Job: a soft, non-marking foot for a 90 g toy aircraft. The same piece goes in two places, eight per aircraft, 400,000 a year.

Four sit in the landing legs. There the sole is 5 mm across, with a central hole 3.1 mm across and 4.5 mm deep. The other four close the screw holes under the motor housings. That face is 5.4 mm across, with its edge rounded by 0.4 mm; its hole is 3.2 mm at the mouth and narrows to 3.1 mm, and a screw head lies 4.8 mm up it. All the holes have a 0.3 mm chamfer at the mouth. Take the face round the hole as datum.

In the legs the pad must stand 1 mm below that face, since the aircraft's height is set by it. A hard landing may put 10 N on one pad. It has to go in by thumb, stay in when the aircraft is dragged over carpet, and come out for repairs.

Silicone grips smooth floors, leaves no marks and can hold itself in a plain hole, so the pad needs no glue and can be pulled for repairs. It is moulded in liquid silicone, parted at the back of the head.

The stem is 3.5 mm across its round sides. In a 3.1 mm hole that is a squeeze of 11%, and in the wider holes still about 9%. It is 4.2 mm long before it is squeezed, 0.3 mm less than the depth of the leg's hole and 0.6 mm less than the way to the screw head in the other. Squeezed, it grows a little longer, into the 0.3 mm. The tip tapers to 2.5 mm, so a thumb can start it. Under the head the stem necks to 3.1 mm, which leaves a little room for rubber pushed back at the mouth.

For a round stem that room is too small. Rubber changes its shape but hardly its volume, and a round stem's 38.3 mm³ would have to go into a leg's hole of 34.4 mm³. The head would stop about 0.5 mm off the sole, so the pad would stand 1.5 mm below it instead of 1 mm, and air shut in behind the stem would push it out further. So the stem has two flats, 2 mm apart, along its whole length, which bring it down to 26.8 mm³. Its section is 6.6 mm² in a hole of 7.5 mm², which leaves room for the rubber and a way out for the air. Less of the stem grips than if it were round, so its hold has still to be tried on carpet.

The head is 5 mm across, flush with the leg's sole, and exactly 1 mm high. Its lower edge is rounded by 0.7 mm so that it slides over carpet. The flat left is about 3.5 mm across: 10 N / 9.6 mm² = 1 MPa.

The part in OpenSCAD (millimetres):

```openscad
// Foot pad.

$fn = 96;

LEAD = 0.3;  // the tip's radius is this much less than the hole's

// the stem is squeezed by a tenth between its neck and its tip
PAD_D = 5;
PAD_H = 1;
PAD_STEM = 3.5;
PAD_BORE = 3.1;
PAD_DEPTH = 4.2;
PAD_FLATS = 2;  // across the stem's two flats, which leave room for the squeezed rubber and let the air out

PAD_TAPER = 0.05;  // the head's radius is this much less at its face than at its back
PAD_ROUND = 0.7;  // the fillet around the head's face


module head() {
    lean = atan(PAD_TAPER / PAD_H);
    round_x = PAD_D / 2 - PAD_TAPER + PAD_ROUND * tan(lean) - PAD_ROUND / cos(lean);
    round_z = PAD_ROUND - PAD_H;
    steps = 24;

    rotate_extrude()
        polygon(concat(
            [[0, -PAD_H]],
            [for (i = [0 : steps])
                let (a = -90 + (90 - lean) * i / steps)
                [round_x + PAD_ROUND * cos(a), round_z + PAD_ROUND * sin(a)]],
            [[PAD_D / 2, 0], [0, 0]]
        ));
}


// The stem starts inside the head, so that the two join.
module stem() {
    intersection() {
        rotate_extrude()
            polygon([
                [0, -PAD_H / 2],
                [PAD_BORE / 2, -PAD_H / 2],
                [PAD_BORE / 2, 0],
                [PAD_STEM / 2, 0.6],
                [PAD_STEM / 2, PAD_DEPTH - 0.6],
                [PAD_BORE / 2 - LEAD, PAD_DEPTH],
                [0, PAD_DEPTH]
            ]);

        // the flats, from the head's back to the tip
        translate([-PAD_D / 2, -PAD_FLATS / 2, -PAD_H])
            cube([PAD_D, PAD_FLATS, PAD_H + PAD_DEPTH + 1]);
    }
}


union() {
    head();
    stem();
}
```
